The first segment of a powered thumb is a 4 mm core between two cheeks; this one lies on the near (-z) side. Datum: the knuckle axis at mid-thickness, x toward the tip, y toward the back.

- It seats on the core at z = -2 and ends at z = -5.5, where a plastic shell lies on it.
- M2 screws at (24, -4.7) and (30.3, -4.7), heads on this cheek, clamp it through the core to the far one.
- The shell's M2 screw threads into it at (16, 4.2).
- The end joint's 2 mm shoulder screw passes through at (41, 0), head outside, with up to 30 N on it.
- A link 1.2 mm thick and 3.4 mm wide runs at z = -2.1 to -3.3. It sweeps between the lines (-4.8, -8.7) to (34.3, 6.8) and (5.2, -8.6) to (43.3, 9.3). The pins at its two ends have heads 3.4 mm across, which stand out to z = -4.2.
- 50 a year.

The link wants the same space as the cheek, so the cheek has two thicknesses. A 2 mm web runs the whole length at the outside. Two lands, 3.5 mm thick, reach in to the core where the link never passes: one low under the clamping screws, one high near the knuckle under the shell's screw. Between them a diagonal channel 1.5 mm deep takes the link through its whole sweep.

Those steps mean milling, from 7075, since the web alone carries the end joint. With 30 N shared by two cheeks, and 1.7 mm of the web left to bear beside the lead-in, the bearing pressure is 15 / (2 × 1.7) = 4.4 MPa. The joint's hole is reamed to 2.03 mm with a lead-in outside, so the shoulder slides in by hand and starts easily.

The clamping holes are 2.2 mm clearance, as the threads are in the far cheek. The shell's hole is tapped through the full 3.5 mm of its land. Toward the end joint the outline necks in, which keeps the web 1.1 mm clear of the link pin's head, and finishes in a 3.6 mm radius.

The model, in CadQuery:

```python
"""Thumb cheek near."""

import math
import cadquery as cq

PIN = 2
RUN, LEAD = 0.03, 0.3                   # play in a reamed hole; lead-in of a seat
CLEAR = {2: 2.2, 3: 3.4, 4: 4.5, 5: 5.5}
CORE = 4
CHEEK = 3.5
WEB = 2
SIDE = CORE / 2 + CHEEK                 # outer face of a cheek
PALMAR = -6.8
THUMB_FIRST = 41
THUMB_SCREWS = [(24, -4.7), (30.3, -4.7)]
THUMB_SHELL_SCREW = (16, 4.2)


def band(wheels, z=0):
    """The outline of a belt laid anticlockwise round wheels (x, y, r); a negative r is a hollow."""
    runs = []
    for (px, py, r), (qx, qy, s) in zip(wheels, wheels[1:] + wheels[:1]):
        angle = math.atan2(qy - py, qx - px) - math.asin((s - r) / math.hypot(qx - px, qy - py))
        right = math.sin(angle), -math.cos(angle)
        runs.append((
            (px + r * right[0], py + r * right[1]),
            (qx + s * right[0], qy + s * right[1]),
        ))
    belt = cq.Workplane("XY", origin=(0, 0, z)).moveTo(*runs[-1][0])
    for (_, start), (end, _) in zip(runs[-1:] + runs[:-1], runs):
        belt = belt.lineTo(*start).tangentArcPoint(end, relative=False)
    return belt.close()


def land(points, rounds):
    """A land with straight sides, rounded at some corners (x, y, r)."""
    body = cq.Workplane("XY", origin=(0, 0, -SIDE)).polyline(points).close().extrude(CHEEK)
    for x, y, r in rounds:
        corner = cq.selectors.NearestToPointSelector((x, y, -SIDE + CHEEK / 2))
        body = body.edges(corner).fillet(r)
    return body


web = [
    (12.8, PALMAR + 1, 1),
    (32, PALMAR + 1, 1),
    (36, -6.5, -2.5),
    (THUMB_FIRST, 0, 3.6),
    (33, 9.7, -5.6),
    (26, 2.6, 3.6),
    (12.8, 5.6, 1),
]
lands = land(
    [(21, -9), (35, -9), (35, -0.6), (30, -1.2), (21, -3.9)],
    [(30, -1.2, 3), (21, -3.9, 0.8)],
).union(land([(10, 0.3), (19.5, 2.9), (19.5, 9), (10, 9)], [(19.5, 2.9, 1)]))

# A side plate whose lands leave room for a link
cheek = band(web, -SIDE).extrude(WEB).union(band(web, -SIDE).extrude(CHEEK).intersect(lands))

# Clearance holes and the tapped hole for the shell
cheek = (
    cheek.copyWorkplane(cq.Workplane("XY"))
    .pushPoints(THUMB_SCREWS)
    .hole(CLEAR[2])
    .copyWorkplane(cq.Workplane("XY"))
    .pushPoints([THUMB_SHELL_SCREW])
    .hole(2)
)

# Reamed pivot, with a lead-in on the outer face
outer = cq.Plane(origin=(0, 0, -SIDE), xDir=(1, 0, 0), normal=(0, 0, -1))
result = (
    cheek.copyWorkplane(cq.Workplane(outer))
    .pushPoints([(THUMB_FIRST, 0)])
    .cskHole(PIN + RUN, PIN + RUN + 2 * LEAD, 90)
)
```
